Design the hollow axle that drives a small joint's gear at up to 3,030 rpm. Positions are from its front end.

- 0 to 7 mm: gear cam, 16 mm bore, pressed on.
- 12.75 to 15.75: lip seal for 17 mm, against grease.
- 17.5 and 45.65: bearings, 17 mm bore, 5 mm wide. The front one holds the axle both ways; the cam pushes rearward with up to 80 N.
- 28 to 42: rotor, 19 mm bore, glued.
- 55.45 to 60.05: brake stack, which pushes its ends apart with 97 N. Its two washers have a 17.1 mm bore with flats 15.9 mm apart, and must turn with the axle.
- 61.65 to 65.65: magnet ring, 17 mm bore. The axle ends here.

An 11.92 mm tube runs right through. A bush, 14 mm outside and 4 mm long, steadies it, flush with the rear end. Peak torque 0.7 N m. 4,500 a year.

Torque hardly matters: 0.7 N m over the 16 mm cam seat gives 1.5 MPa, even with a 13 mm bore. So the axle can be thin, and the tube inside clears it by 0.54 mm. Fits and order of assembly shape the rest.

Diameters rise from both ends toward the rotor, so each part slides on from its own side: 16 mm for the cam, 17 mm for seal and bearings, 18.96 mm under the rotor with room for glue. A 22 mm collar stops the rotor at 28 mm. The front bearing sits between a snap ring, whose groove ends at 17.5 mm, and the shoulder behind it, which holds the axle both ways.

Two grooves for circlips hold the brake stack. Flats 15.8 mm apart run from there to the rear end and drive the washers, so nothing rubs on the circlips.

I turn it from tempered 42CrMo4, mill the flats, nitride it and grind the seats of cam, bearings and seal. The seal's lip runs at 2.7 m/s and wants at least 45 HRC under it; the tempered steel alone has about 30.

The model, in build123d:

```python
"""Small motor axle, along z: its front end, the brief's zero, lies at z = -40.65 and its rear end at z = 25."""

from types import SimpleNamespace
from build123d import *

LEAD, BREAK = 0.5, 0.3  # lead-in chamfer, broken edge
SLIP = 0.02
TIGHT = 0.01
WASHER = {3: (6, 0.6), 4: (8, 0.8)}
MODULE_SIZES = dict(
    name=("Large", "Small"),
    r=(58, 37.5),  # barrel and port
    port=(70.5, 46.5),  # to the port's face
    out=(65.35, 48.15),  # to the output's face
    edge=(2.2, 2.5),  # the bright edge of the output flange
    rim=(38.5, 23),  # the slanted rear rim, on the axis
    slant=(20.5, 23),
    sweep=(36, 26),  # where the blends of the tee begin on its flanks
    sweep_rear=(30, 19),
    cap_top=(68, 56),
    cap_crown=(2.5, 1.5),
    cap_shoulder=(9, 8.5),  # radius
    cap_lean=(5.5, 3),
    cap_screw_r=(48.5, 29.5),
    cap_screws=(4, 3),
    cap_pillar=(15, 10),
    wall=(3, 2.5),
    rim_spigot=(2.6, 3),  # centres the cap
    rim_land=(1.5, 1),  # outside the spigot, under the gasket
    screw=(4, 3),
    screw_length=(12, 10),
    port_screw_r=(51, 31),
    port_side_screws=(5, 4),  # on each side of a port
    port_screw_pitch=(30, 45),  # degrees
    odd_screw=(0, 5),  # degrees that one stands out of step, so that a flange without a dowel fits one way only
    port_thread=(9, 7),
    port_depth=(53, 32),  # of the port's core
    port_spread=(66, 64),  # degrees each way over which it opens into the barrel
    eye=(8.5, 6.8),  # of a keyhole
    twist=(9, 11),  # degrees from a keyhole's eye to its end
    gear_size=(25, 14),  # hat-type strain wave gear with crossed roller bearing
    gear_r=(55, 35),
    gear_length=(34, 23.5),
    gear_screws=(12, 8),
    gear_screw_r=(51, 32),
    gear_screw_length=(30, 25),
    race_r=(44, 27),
    race_start=(12, 7),
    hat=(3, 2.4),  # flange of the flexspline
    teeth_r=(32, 18),
    spline_r=(42.5, 25),
    spline_width=(10, 6),
    spline_screw_r=(38.5, 22),
    spline_screws=(16, 8),
    spline_screw_length=(22, 16),  # through flange and toothed ring, into the bearing's inner ring
    race_thread=(8, 6),
    spline_seal=(67, 37),  # O-ring bores
    hat_seal=(91, 55),
    cam_seat_r=(12, 8),
    cam_length=(14, 10),
    stator_r=(40, 25),
    air_gap_r=(24, 14.5),
    stack=(22, 14),
    end_turns=(6, 4),
    lead_angle=(-12, -18),  # where the motor's leads leave the end turns, along the axis
    lead_r=(35, 21),
    lead_slot=(9, 7),  # in the rear plate
    axle_r=(12.5, 8.5),
    axle_bore_r=(9.5, 6.5),
    rotor_seat_r=(14, 9.5),
    bearing=(6805, 6803),
    bearing_r=(18.5, 13),
    bearing_split_r=(14.4, 9.95),
    bearing_width=(7, 5),
    bore_ring=((1.5, 2.3, 0.6), (1, 1.75, 0.4)),  # snap ring behind the fixed bearing: thickness, width, depth of its groove
    preload_strip=(0.5, 0.3),  # with four waves: 145 and 57 N on the bearings
    seal_r=(16, 11.5),
    seal_width=(4, 3),
    front_plate=(3, 2.5),
    plate_screw_r=(47, 30),
    plate_screw_angles=((60, 150, 210, 300), (45, 135, 225, 315)),
    wire_way=(42, 26),  # the flat on rear plate and drive board
    clip=(1.2, 1),  # DIN 471 thickness
    clip_groove_r=(11.95, 8.1),
    shim_r=(17.5, 12),  # the brake's washers
    brake_strip=(0.5, 0.25),  # of each spring ring; the pair gives 360 and 97 N
    catch_r=(41, 26),  # the brake pin
    star_arm=((11, 3.2), (6, 2.4)),  # width at hub and tip
    star_root=(14, 8),  # radius
    slide_play=(0.3, 0.2),  # on the radius: room for the slide ring to grow by 60 K
    band_stretch=(0.5, 0.4),  # on the radius: more than the moulded flat ring strays
    tube_r=(9, 6),  # wire tube
    track_r=(30.6, 15.3),  # the encoder's master track, with poles of 1.5
    board_r=(52.5, 33.2),
    board_hole_r=(6.5, 4.5),  # the bus's plugs pass it
    grip=(10, 6),  # above the drive board, where the grommet's neck is tied onto the bus
    supply_wires=(4, 2),  # to each pole
    supply_sockets=([(-45, 3.75, 0), (16, 8.5, 0)], [(-15.5, 24, 270), (10, 2.5, 0)]),  # on the drive board: x and y of pin 1, and the way each opens
    motor_wire=("AWG16 PTFE", "AWG24 PTFE"),
    lead_pitch=(2.2, 1.4),
    lead_lengths=((48, 17, 26), (61, 16, 21)),  # of motor, brake and encoder
    shaft_tails=((32, 28), (24, 19)),  # of the bus, to power and data plug
    port_tails=((27, 21), (31, 21)),
    bus_length=(178, 140),  # free, from the grommet through the joint to the next hold
    motor_torque=((1.4, 3), (0.25, 0.7)),  # N m, rated and peak
    motor_constant=(0.12, 0.11),  # N m/A: 38 and 35 V of back EMF at full speed
    rated=(108, 11),  # N m at the output
    peak=(150, 28),
)
PEDESTAL = 4
PORT_LIP = 2
BAND = 4.8
MOUTH_WALL = 1.3
SHELF = 6
PLATE = 5
PLATE_SPIGOT = 1.5
PLATE_LIP = 1.5
PRELOAD_GAP = 1.5
TUBE_SEAT = 5
TUBE_SEAL = 3
BUSH_WALL = 1
BUSH_LENGTH = 4
TUBE_PLAY = 0.04
AXLE_RING = (1.2, 1.5, 0.4)
RING_PLAY = 0.05
BRAKE_WASHER = 0.6
BRAKE_SPRINGS = 1.6
STAR_AT = 4
STAR = 1.5
AXLE_FLAT = 0.6
BRAKE_SHIM = 0.3  # DIN 988, chosen from 0.1 to 0.5 at the slip test
AXLE_END = 12
LONG_PILLAR = 23
BOARD = 1.6


class Sizes(SimpleNamespace):
    __hash__ = object.__hash__


def module_sizes(column):
    """One column of the table, and the levels along the axis that follow from it."""
    s = Sizes(**{name: pair[column] for name, pair in MODULE_SIZES.items()})
    s.inner_r = s.r - s.wall
    s.recess_r = s.r - PORT_LIP
    s.plate_r = s.inner_r - 1.6
    s.slide_r = s.r - MOUTH_WALL - s.slide_play
    s.journal_r = s.tube_r - TUBE_PLAY
    s.port_angles = [side + (k - (s.port_side_screws - 1) / 2) * s.port_screw_pitch for side in (90, 270) for k in range(s.port_side_screws)]
    s.port_angles[1] += s.odd_screw
    s.motor_amps = round(s.motor_torque[0] / s.motor_constant, 1)
    s.z_face = -s.out
    s.z_washers = s.z_face + s.edge - WASHER[s.screw][1]
    s.z_mouth = s.z_face + s.edge + BAND
    s.z_gear = s.z_face + PEDESTAL
    s.z_hat = s.z_gear + s.gear_length
    s.z_shelf = s.z_hat + s.front_plate
    s.z_floor = s.z_shelf + SHELF
    s.z_stack = s.z_shelf + 1.5 + s.end_turns
    s.z_stack_end = s.z_stack + s.stack
    s.z_sleeve = s.z_stack_end + s.end_turns + 1.15 + PLATE_SPIGOT
    s.z_plate = s.z_sleeve + PLATE
    s.z_rear_bearing = s.z_plate - PLATE_LIP - PRELOAD_GAP - s.bearing_width
    s.z_front_bearing = s.z_shelf - s.bearing_width
    s.z_axle_ring = s.z_front_bearing - RING_PLAY - AXLE_RING[0]
    s.z_seal = s.z_axle_ring - LEAD - s.seal_width
    s.z_cam = s.z_gear + 0.5
    s.z_axle = s.z_cam + TUBE_SEAL
    s.z_tube = s.z_gear - TUBE_SEAT
    s.z_clips = (s.z_plate + STAR_AT - BRAKE_SPRINGS - BRAKE_WASHER - s.clip, s.z_plate + STAR_AT + STAR + BRAKE_WASHER + BRAKE_SHIM)
    s.z_board = s.z_plate + LONG_PILLAR
    s.z_cap_seat = s.z_board + BOARD + s.cap_pillar
    return s


SMALL = module_sizes(1)


def corners(profile):
    """The points of a closed profile; a third number chamfers that corner."""
    points = []
    for before, (r, z, *edge), after in zip([profile[-1], *profile], profile, [*profile[1:], profile[0]]):
        if not edge:
            points.append((r, z))
            continue
        for other in (before, after):
            step = Vector(other[0] - r, other[1] - z).normalized() * edge[0]
            points.append((r + step.X, z + step.Y))
    return points


def half_section(profile, rounded=(), radius=0):
    """The sketch of a profile of (radius, z), with a fillet at the rounded points."""
    with BuildSketch(Plane.XZ) as sketch:
        Polygon(*corners(profile), align=None)
        if rounded:
            fillet([sketch.vertices().sort_by_distance((*point, 0))[0] for point in rounded], radius)
    return sketch.sketch


def ring_profile(inner, outer, low, high, *edge):
    return [(inner, low, *edge), (outer, low, *edge), (outer, high, *edge), (inner, high, *edge)]


def axle_profile(s, stock=0):
    """Stock is what the lathe leaves on the ground seats."""
    cam, journal, rotor = s.cam_seat_r + 1.5 * TIGHT + stock, s.axle_r + TIGHT / 2 + stock, s.rotor_seat_r - SLIP
    end, collar, bush = s.z_plate + AXLE_END, s.rotor_seat_r + 1.5, s.tube_r + BUSH_WALL
    return [(s.axle_bore_r, s.z_axle, BREAK), (cam, s.z_axle, LEAD + stock), (cam, s.z_cam + s.cam_length), (journal, s.z_cam + s.cam_length, 0.2), (journal, s.z_shelf),
            (rotor, s.z_shelf), (rotor, s.z_stack - 2), (collar, s.z_stack - 2, BREAK), (collar, s.z_stack, BREAK), (rotor, s.z_stack),
            (rotor, s.z_rear_bearing, BREAK), (journal, s.z_rear_bearing), (journal, end, BREAK + stock), (bush, end, BREAK), (bush, end - BUSH_LENGTH), (s.axle_bore_r, end - BUSH_LENGTH)]


def clip_grooves(s):
    """DIN 471; the springs press each ring against the outer flank."""
    return [(s.z_clips[0], s.z_clips[0] + s.clip + 0.1), (s.z_clips[1] - 0.1, s.z_clips[1] + s.clip)]


def axle_ring_groove(s):
    return s.axle_r - AXLE_RING[2], s.axle_r + 1, s.z_axle_ring, s.z_front_bearing


s = SMALL

with BuildPart() as part:
    revolve(half_section(axle_profile(s)), Axis.Z)
    revolve(half_section(ring_profile(*axle_ring_groove(s))), Axis.Z, mode=Mode.SUBTRACT)
    for low, high in clip_grooves(s):
        revolve(half_section(ring_profile(s.clip_groove_r, s.axle_r + 1, low, high)), Axis.Z, mode=Mode.SUBTRACT)
    with BuildSketch(Plane.XY.offset(s.z_clips[0])):
        with PolarLocations(s.axle_r, 2):
            Rectangle(2 * AXLE_FLAT, 2 * s.axle_r)
    extrude(amount=AXLE_END, mode=Mode.SUBTRACT)

result = part.part
```
